Job: a spur gear that turns the hollow shaft for a robot wrist's tilting axis. It slides onto the shaft from the rear, up to a shoulder; measure from that shoulder toward the rear.

Shaft seat: 35 across, with a 6 × 6 × 16 key centred at 10 and sunk 3.5 into the shaft. A circlip, 41 outside, bears on the gear at 20. The next gear on the line begins at 28.

The driving pinion has 38 teeth of module 2, 20°, on centres of 96. Its teeth reach from 1 mm before the shoulder to 17 behind it.

The gear carries 12 N m steadily and 29 N m at peak, both ways, at up to 1,970 rpm in grease. Yearly need: 300.

The centre distance leaves 96 − 38 = 58 teeth, 120 across the tips. They are 16 wide, from the shoulder back, so the pinion overlaps them by 1 mm at each side and small errors along the shaft don't shorten the contact.

Behind the teeth a hub of 58 stands out 4 mm to meet the circlip at 20. It keeps the clip clear of the toothed disc and gives the bore its full 20 mm length on the shaft.

The small key needs a check. At peak it carries 29 / 0.0175 = 1,660 N. On 10 mm of straight side and 2.5 mm of height that is 66 MPa, which is safe in steel.

I turn the blank from 42CrMo4. The keyway runs right through, so it can be broached. The teeth are hobbed and induction hardened, and the bore is ground last.

The part in FreeCAD (millimetres):

```python
"""Bend gear. z runs forward, against the brief's measure: the shaft's shoulder is at z = 296, the circlip's face at 276."""

import math
import FreeCAD as App
import Part
from FreeCAD import Vector

EDGE = 0.5  # lead-in of turned edges
BACKLASH = 0.12
WRIST_MODULE = 2
TOOTH_WIDE = 16
WRIST_TEETH = {"spin": (32, 64), "bend": (38, 58), "roll": (32, 64)}  # pinion and gear
GEAR_AT = {"spin": 252, "bend": 280, "roll": 306}
BEND_GEAR_BORE = 35
KEYS = {5: (14, 3, 2.3, 5), 6: (16, 3.5, 2.8, 6), 10: (45, 5, 3.3, 8), 12: (22, 5, 3.3, 8), 18: (28, 4.8, 2.3, 7)}
Z = Vector(0, 0, 1)


def polar(r, angle, z=0):
    return Vector(r * math.cos(math.radians(angle)), r * math.sin(math.radians(angle)), z)


def spin(points):
    """Revolves an outline of (r, z) about z."""
    corners = [Vector(r, 0, z) for r, z in points]
    return Part.Face(Part.makePolygon(corners + corners[:1])).revolve(Vector(0, 0, 0), Z, 360)


def tip_d(module, count):
    return module * (count + 2)


def half_tooth(module, count, r):
    """Half the angle that an involute tooth of 20 degrees takes up at radius r."""
    pitch, pressure = module * count / 2, math.radians(20)
    there = math.acos(min(1, pitch * math.cos(pressure) / r))
    return math.degrees((math.pi * module / 2 - BACKLASH) / (2 * pitch) + math.tan(pressure) - pressure - math.tan(there) + there)


def hob(shape, m, n, start, end):
    """Cuts the gaps of a spur gear; a tooth points along x."""
    root, tip = m * (n / 2 - 1.25), m * (n / 2 + 1) + 0.2
    radii = [root + (tip - root) * k / 4 for k in range(5)]
    left = [polar(r, half_tooth(m, n, r), start) for r in radii]
    right = [polar(r, 360 / n - half_tooth(m, n, r), start) for r in radii]
    flanks = []
    for points in (left, right):
        curve = Part.BSplineCurve()
        curve.interpolate(points)
        flanks.append(curve.toShape())
    outer = Part.makePolygon([left[-1], polar(tip + m, 180 / n, start), right[-1]])
    bottom = Part.LineSegment(right[0], left[0]).toShape()
    gap = Part.Face(Part.Wire([flanks[0], *outer.Edges, flanks[1], bottom])).extrude(Z * (end - start))
    return shape.cut([gap.rotated(Vector(0, 0, 0), Z, 360 * k / n) for k in range(n)])


def keyway_top(wide, bore):
    return bore / 2 + KEYS[wide][2]


def broach(shape, wide, bore, start, end):
    return shape.cut(Part.makeBox(keyway_top(wide, bore), wide, end - start, Vector(0, -wide / 2, start)))


count = WRIST_TEETH["bend"][1]
back = GEAR_AT["bend"]
start, end = back - 4, back + TOOTH_WIDE
bore_r = BEND_GEAR_BORE / 2
hub_r = 58 / 2
tip_r = tip_d(WRIST_MODULE, count) / 2

part = spin([
    (bore_r + EDGE, start),
    (bore_r, start + EDGE),
    (bore_r, end - EDGE),
    (bore_r + EDGE, end),
    (tip_r - EDGE, end),
    (tip_r, end - EDGE),
    (tip_r, back + EDGE),
    (tip_r - EDGE, back),
    (hub_r, back),
    (hub_r, start + EDGE),
    (hub_r - EDGE, start),
])
# the seam of the turned faces goes where the keyway and a tooth gap are cut
part.rotate(Vector(0, 0, 0), Z, 180 / count)
part = broach(part, 6, BEND_GEAR_BORE, start, end)
part = hob(part, WRIST_MODULE, count, back, end)

result = part
Part.show(result)
```
